Two of these hold the sleeve of a bale spear under a loader frame, one behind the other, 95 mm apart centre to centre. 6,000 a year.

Datum is the flat underside of the frame's upper members, at mid-width. The front bracket is welded to the lower edge of a 12.7 mm rail, the rear one to a beam's underside, where only 7 mm of flat is left for its thickness. The sleeve is a tube, 57.15 mm outside, horizontal, with its axis 91 mm down. It is welded into both brackets, and a cross bolt must go up into it between them.

A bale puts 8.9 kN on the spear, 616 mm ahead of the front bracket. Uprights limit the width to 360 mm either side of centre. A trailer hitch below means nothing may hang lower than 200 mm.

With only 95 mm between brackets, the bale's load is multiplied: 8.9 × 616 / 95 = 58 kN pushes the rear bracket up, and 67 kN pulls the front one down. The bracket must spread that along the frame, so it is a wide V: 324 mm along the weld, narrowing to a rounded nose 145 mm down.

A flat plate of 6.35 mm S355 fits the narrow flat under the beam, and one laser-cut shape serves both places. The 120 mm radius where the V meets the wide top avoids a sharp inner corner, and the outer corners are rounded to 12 mm.

The hole is 57.95 mm, 0.8 mm over the tube, and its centre sits 0.4 mm high. The sleeve therefore lies on the hole's floor with its axis at 91 mm. At least 21 mm of plate is left around it. The strength with a bale on is still to be tested.

The part in CadQuery (millimetres):

```python
"""Spear bracket."""

import cadquery as cq

THIN = 6.35
BRACKET_W, BRACKET_EDGE, BRACKET_KNEE, BRACKET_APEX = 324, 15, (91, -42), 184
BRACKET_EDGE_R, BRACKET_KNEE_R, BRACKET_NOSE_R = 12, 120, 46
SLEEVE_D = 57.15
SLEEVE_DROP = 91
SLEEVE_PLAY = 0.8  # the sleeve lies on the floor of the brackets' holes


def corners(body, *points):
    """The body's upright edges at these points."""
    return body.newObject(
        [body.edges(cq.selectors.NearestToPointSelector((x, y, THIN / 2))).val() for x, y in points]
    )


edge, knee, apex = (BRACKET_W / 2, -BRACKET_EDGE), BRACKET_KNEE, (0, -BRACKET_APEX)
left_edge, left_knee = (-edge[0], edge[1]), (-knee[0], knee[1])

bracket = (
    cq.Workplane("XY")
    .polyline([apex, knee, edge, (BRACKET_W / 2, 0), (-BRACKET_W / 2, 0), left_edge, left_knee])
    .close()
    .moveTo(0, SLEEVE_PLAY / 2 - SLEEVE_DROP)
    .circle((SLEEVE_D + SLEEVE_PLAY) / 2)
    .extrude(THIN)
)
bracket = corners(bracket, edge, left_edge).fillet(BRACKET_EDGE_R)
bracket = corners(bracket, knee, left_knee).fillet(BRACKET_KNEE_R)
bracket = corners(bracket, apex).fillet(BRACKET_NOSE_R)

result = bracket
```
